A drone's satellite antenna contains a compass, so it must stand at least 30 mm above the aluminium deck, away from metal and current. Design its support. The antenna is a flat-bottomed puck, 50 mm across and 35 g, stuck on by its underside; a 3 mm cable leaves the middle and must go down through the deck without chafing. The deck is 3 mm thick and has a 12 mm hole, the datum, with a 6 mm hole 12 mm to each side of it. The place is dry but shakes with six rotors, and nothing magnetic is allowed. Output is 120 a year.

Nothing magnetic, 35 g to hold and 120 a year: a nylon powder print in PA12 does it without tooling, and lets foot, column and cable duct be one piece.

The column is 12 mm thick with an 8 mm bore for the cable. It flares to a 34 mm table, 37 mm above the deck, which gives the puck a broad face for adhesive. Printed in powder, the flare needs no support.

The foot is a 40 x 16 mm pad, 3 mm thick, bonded down. Two 5.5 mm pegs drop into the side holes and keep the mast from turning, which would turn the compass. They are 2.5 mm long, so they stay inside the plate. Between them an 11.5 mm spout passes through the middle hole and 1 mm beyond, so the cable touches nylon and never the metal's edge.

CAD program (build123d, mm):

```python
"""Antenna mast."""

from build123d import *

SIDES = (1, -1)
DECK_T = 3
MAST_BORE = 8
MAST_HOLE = 12
STOP_PEG_X = 12
PEG_D = 5.5
MAST_H = 37
DOWN = (Align.CENTER, Align.CENTER, Align.MAX)


def corners(profile):
    """A turned profile of (diameter, z) or (diameter, z, chamfer) as (radius, z) points."""
    points, out = [Vector(p[0] / 2, p[1]) for p in profile], []
    for k, (p, at) in enumerate(zip(profile, points)):
        out += [at + (points[j % len(points)] - at).normalized() * p[2] for j in (k - 1, k + 1)] if len(p) > 2 else [at]
    return [(p.X, p.Y) for p in out]


def turned(profile):
    with BuildPart() as part:
        with BuildSketch(Plane.XZ):
            Polygon(*corners(profile), align=None)
        revolve(axis=Axis.Z)
    return part.part


with BuildPart() as mast:
    with BuildSketch():
        SlotCenterToCenter(2 * STOP_PEG_X, 16)
    extrude(amount=3)
    add(turned([(0, -DECK_T - 1), (MAST_HOLE - 0.5, -DECK_T - 1), (MAST_HOLE - 0.5, 3), (12, 3), (12, MAST_H - 10), (34, MAST_H - 2), (34, MAST_H), (0, MAST_H)]))
    with Locations(*[(s * STOP_PEG_X, 0) for s in SIDES]):
        Cylinder(PEG_D / 2, DECK_T - 0.5, align=DOWN)
    Hole(MAST_BORE / 2)

result = mast.part
```
